- Crews turn this ring by hand, in wet gloves, to fit or remove the camera of a pipe crawler.
- Measured forward from the camera block's face: a fixed M34 x 1.5 male thread of stainless 303 runs from 0 to 8 mm.
- The camera's neck is of aluminium, 28 mm across, and a key pin keeps it from turning on the fixed part. The neck carries a snap ring, 31 mm across, from 9.5 to 10.7 mm.
- The neck's flange, 46.2 mm across, begins at 22 mm; the camera's barrel begins at 27 mm, 55 mm across.
- Tightening must draw the neck against the fixed part. Loosening must not let the ring fall off the camera.
- Knocks on the camera's tip pull at the joint with up to 1,750 N.
- It must not work loose on rough pipe joints.
- Sewage and grit; 200 a year.

The ring has to pull on the snap ring, so inside it I turn a shoulder that bears on the snap ring's front face. The two overlap by 1.45 mm all round: 1,750 N on 135 mm² is 13 MPa. Between the snap ring and the barrel the ring stays captive when it is unscrewed, with 0.3 mm of play.

Stainless 303 turns well, but the fixed thread is 303 too, and two such threads can gall and seize, the more so with grit between them. So the crew must brush both clean and coat them with anti-seize paste each time the camera is fitted. The thread is 5.2 mm long. Outside, a cone grows from about 40 to 54.4 mm and ends just 0.4 mm below the barrel's edge, so there is hardly a step to catch on a pipe joint. A recess in front covers the neck's flange.

For wet gloves I mill ten scallops of 6 mm radius. The places at top and bottom stay whole, because two M4 set screws go in there and lock the ring on the neck; a small M2 grub screw bears on the flange. Hand force does the tightening, and the screws only stop it turning back. But the M4 screws dent the aluminium neck, and with only 0.05 mm of play all along the neck, the burrs could bind the ring. So the bore fits that closely only over the 0.8 mm next to the shoulder. From 11.5 mm forward, 2 mm behind the screws' middle, it is 0.3 mm wider all round, which gives the burrs 0.35 mm of room. This wider bore is open to the front, so with the snap ring off, the ring also slides off the neck past the burrs.

CAD program (OpenSCAD, mm):

```openscad
// Coupling ring.

$fn = 96;

COUPLING_R = 17;
BASE_Z = 27;
NECK_R = 14;
NECK_FLANGE_R = 23.1;
NECK_FLANGE_Z = 22;
LOCK_Z = 13.5;
COLLAR_Z = [9.5, 10.7];
RING_THREAD = [2.5, 7.7];
// from here forward the bore clears the burrs that the lock screws raise on the neck
RELIEF_R = NECK_R + 0.35;
RELIEF_Z = LOCK_Z - 2;
RING_PROFILE = [
    [COUPLING_R + 0.3, 1],
    [19, 1],
    [19.9, 2.2],
    [27.2, 25.6],
    [27.2, BASE_Z - 0.3],
    [NECK_FLANGE_R + 0.2, BASE_Z - 0.3],
    [NECK_FLANGE_R + 0.2, NECK_FLANGE_Z - 0.6],
    [RELIEF_R, NECK_FLANGE_Z - 0.6],
    [RELIEF_R, RELIEF_Z],
    [NECK_R + 0.05, RELIEF_Z],
    [NECK_R + 0.05, COLLAR_Z[1]],
    [COUPLING_R + 0.2, COLLAR_Z[1]],
    [COUPLING_R + 0.2, RING_THREAD[1]],
    [COUPLING_R, RING_THREAD[1]],
    [COUPLING_R, RING_THREAD[0]],
    [COUPLING_R + 0.3, RING_THREAD[0] - 0.3]
];
GRUB_ANGLE = 300;
GRUB_Z = 23.5;
SCALLOPS = [for (a = [30:30:330]) if (a != 180) a];
SCALLOP_R = 6;
SCALLOP_AXIS = 26.4;
SCALLOP_Z = 14;

// Places children round the camera's axis; the angle counts from the top towards +x.
module clock(r, angle, z) {
    rotate([0, 0, -angle]) translate([0, r, z]) children();
}

// A radial hole from its mouth at radius r inwards, with a flat facet at its lowest point.
module screw_hole(r, angle, z, d, depth) {
    clock(r, angle, z)
        rotate([90, 0, 0])
            rotate([0, 0, 180 / $fn])
                cylinder(d = d, h = depth);
}

// A round-ended finger grip cutter.
module scallop() {
    round_r = SCALLOP_R - 0.01;
    top = SCALLOP_Z + SCALLOP_R;
    steps = 16;
    rotate_extrude($fn = 4 * steps)
        polygon([
            [0, 0],
            [SCALLOP_R, 0],
            for (i = [0:steps])
                [SCALLOP_R - round_r + round_r * cos(90 * i / steps),
                 top - round_r + round_r * sin(90 * i / steps)],
            [0, top]
        ]);
}

module ring() {
    difference() {
        rotate_extrude($fn = 192) polygon(RING_PROFILE);

        for (a = SCALLOPS)
            clock(SCALLOP_AXIS, a, 0) scallop();

        // lock screws
        for (a = [0, 180])
            screw_hole(25, a, LOCK_Z, 4, 25.5 - NECK_R);

        // grub screw
        screw_hole(27, GRUB_ANGLE, GRUB_Z, 2, 27 - NECK_FLANGE_R);
    }
}

ring();
```
